A single-cylinder petrol engine hangs behind an aircraft's firewall on four rubber mounts. This plate joins engine and mounts and also holds the throttle servo. Thirty a year.

Datum: propeller shaft; x to the left, z up.

- Rubber mounts in front of the plate: 20 mm in diameter, M5, at (±43, 21) and (±40, −45).
- Engine behind, on spacers 12 mm in diameter: four M5 bolts at (±28, ±28). Their heads, 8.5 mm across, lie beside the mounts.
- Servo: case 35 mm high and 15 mm wide, passing through the plate at x = −62, z −44 to −9. Its lugs lie on the rear face, with M3 screws at (−62, −5.5) and (−62, −47.5).
- Fuel hose, generator, spark and sensor leads pass within 25 mm of the shaft.
- Loads: 80 N of thrust, 2.8 N m of torque, and 2 kg overhung by 130 mm at 3.8 g.
- Heat, fuel and vibration.

Everything bolts to two parallel faces, so a flat plate is enough. It is laser cut from 4 mm 6061, which keeps its stiffness near a warm engine and ignores fuel, and is then anodised.

The overhung engine weighs 2 × 9.81 × 3.8 = 75 N in a hard turn, so it tilts the plate by about 9.7 N m. Over the 66 mm between upper and lower mounts this puts some 73 N on each, plus 20 N of thrust. Every engine bolt lies within 21 mm of a mount, so bending stays below 2 N m at each corner.

A 52 mm hole round the shaft takes the hose and leads together and removes metal that carries little. The outermost leads pass only 1 mm from its edge while the plate shakes on its rubber, and a sharp edge can chafe the spark lead through near the fuel hose. Both edges of the hole are therefore rounded to a 1 mm radius after laser cutting. The designer of the hose and leads is asked for fuel-proof sleeves on them, 0.5 mm thick and fixed so that they reach 15 mm to each side of the plate. This leaves a gap of 0.5 mm, so the outermost can still touch, and the sleeves are to be checked for wear and renewed.

The outline is widened on the right to x = −75 for the servo. Its slot has 0.2 mm of play all round. The two M3 holes are tapped in the plate itself, because nuts in front of it would be out of reach once it is mounted. Corners have 7 mm radii.

The part in build123d (millimetres):

```python
"""Engine plate. x runs to the left, y aft from the aircraft's nose, z up; z = 0 lies 18 below the propeller shaft."""

import math
from build123d import *

CUT = Mode.SUBTRACT
FIREWALL = (997, 1003)
SLIM = (35, 15, 31, 8, 42, (0,), 20)
LUG_Z = (-17.5, -15)
EYE_T = 4
EYE_L = 15
SHAFT_Z = 18
UPPER_MOUNT = (43, 39)
LOWER_MOUNT = (40, -27)
ENGINE_SQUARE = 56
FACING_T = 0.5
BOBBIN_L = 20
PLATE_T = 4
PLATE_Y = FIREWALL[1] + FACING_T + BOBBIN_L
THROTTLE_X = -62
THROTTLE_Z = 30
THROTTLE_SERVO_Z = -18
THROTTLE_Y = PLATE_Y + PLATE_T - LUG_Z[0]


def block(x0, x1, y0, y1, z0, z1, mode=Mode.ADD):
    """A box between its faces."""
    with Locations(((x0 + x1) / 2, (y0 + y1) / 2, (z0 + z1) / 2)):
        Box(abs(x1 - x0), abs(y1 - y0), abs(z1 - z0), mode=mode)


def rod(d, start, end, mode=Mode.ADD):
    """A cylinder between two points."""
    way = Vector(end) - Vector(start)
    with Locations(Plane(start, z_dir=way)):
        Cylinder(d / 2, way.length, align=(Align.CENTER, Align.CENTER, Align.MIN), mode=mode)


def post(d, z0, z1, mode=Mode.ADD):
    rod(d, (0, 0, z0), (0, 0, z1), mode)


def outline(corners, radius=0, grow=0):
    """A polygon with round corners, grown or shrunk all round."""
    if sum(a[0] * b[1] - a[1] * b[0] for a, b in zip(corners, corners[1:] + corners[:1])) < 0:
        corners = corners[::-1]
    with BuildSketch() as sketch:
        Polygon(*corners, align=None)
        if grow:
            offset(amount=grow, kind=Kind.INTERSECTION)
        if radius:
            fillet(sketch.vertices(), radius + grow)
    return sketch.sketch


def prism(sketch, z0, z1, mode=Mode.ADD, plane=Plane.XY):
    """A sketch extruded between two offsets of a plane."""
    add([Solid.extrude(plane.offset(z0) * face, plane.z_dir * (z1 - z0)) for face in sketch.faces()], mode=mode)


def across(sketch, y0, y1, mode=Mode.ADD):
    """A sketch in x and z, extruded along y."""
    prism(sketch, -y1, -y0, mode, Plane.XZ)


def mirrored(half):
    """A half outline, completed about x = 0."""
    return half + flipped(half[::-1])


def flipped(points):
    return [(-x, *rest) for x, *rest in points]


def grid(width, length, x=0, y=0):
    return [(x + i * width / 2, y + j * length / 2) for i in (-1, 1) for j in (-1, 1)]


def frame(at, z, x=None):
    return Plane(at, x_dir=x, z_dir=z).location


AFT = (0, 1, 0)
UP = (0, 0, 1)
LEFT = (1, 0, 0)


class Link:
    """A servo, a pushrod and a horn as long as the servo's arm. at: Z on the driven axis, Y along the arms, z = 0 on their faces."""

    def __init__(self, at, x, y, turn, size):
        self.at, self.size, arm = at, size, size[-1]
        self.output = at * Pos(x, y, 0)
        self.case = self.output * Rot(0, 0, turn)
        self.length = math.hypot(x, y)
        self.pins = [self.output * Pos(0, arm, 0), at * Pos(0, arm, 0)]
        heading = math.degrees(math.atan2(y, x))
        self.eyes = [pin * Pos(0, 0, 0.1 + EYE_T / 2) * Rot(0, 0, heading + t) for pin, t in zip(self.pins, (90, -90))]
        self.jam_nuts = [eye * frame((0, EYE_L, 0), AFT, LEFT) for eye in self.eyes]
        self.rod_l = round(self.length) - 14
        self.rod = self.eyes[0] * Pos(0, (self.length - self.rod_l) / 2, 0) * Rot(90, 0, 0)
        self.pin_screws = [pin * Pos(0, 0, EYE_T + 0.2) for pin in self.pins]
        self.screws = [self.case * Pos(u, v, LUG_Z[1]) for u, v in servo_holes(size)]


def servo_holes(size):
    length, _, _, shaft, pitch, offsets, _ = size
    return [(u, length / 2 - shaft + k * pitch / 2) for k in (-1, 1) for u in offsets]


THROTTLE_LINK = Link(frame((THROTTLE_X, THROTTLE_Y, THROTTLE_Z), AFT, UP), THROTTLE_SERVO_Z - THROTTLE_Z, 0, -90, SLIM)


def bores(d, spots, y0, y1):
    for x, z in spots:
        rod(d, (x, y0, z), (x, y1, z), CUT)


MOUNT_HOLES, ENGINE_HOLES = mirrored([LOWER_MOUNT, UPPER_MOUNT]), grid(ENGINE_SQUARE, ENGINE_SQUARE, 0, SHAFT_Z)

faces = PLATE_Y, PLATE_Y + PLATE_T
length, width, _, shaft, _, _, _ = SLIM
with BuildPart() as part:
    across(outline([(-75, -29), (-63, -41), (54, -41), (54, 54), (-54, 54), (-75, 24)], 7), *faces)
    bores(5.5, MOUNT_HOLES + ENGINE_HOLES, *faces)
    bores(52, [(0, SHAFT_Z)], *faces)
    fillet(part.edges().filter_by(GeomType.CIRCLE).sort_by(SortBy.RADIUS)[-2:], 1)  # both edges of this hole, which the leads may touch
    with Locations(THROTTLE_LINK.case):
        block(-width / 2 - 0.2, width / 2 + 0.2, -shaft - 0.2, length - shaft + 0.2, LUG_Z[0] - PLATE_T, LUG_Z[0], CUT)
        with Locations(servo_holes(SLIM)):
            post(3, LUG_Z[0] - PLATE_T, LUG_Z[0], CUT)  # M3

result = part.part
```
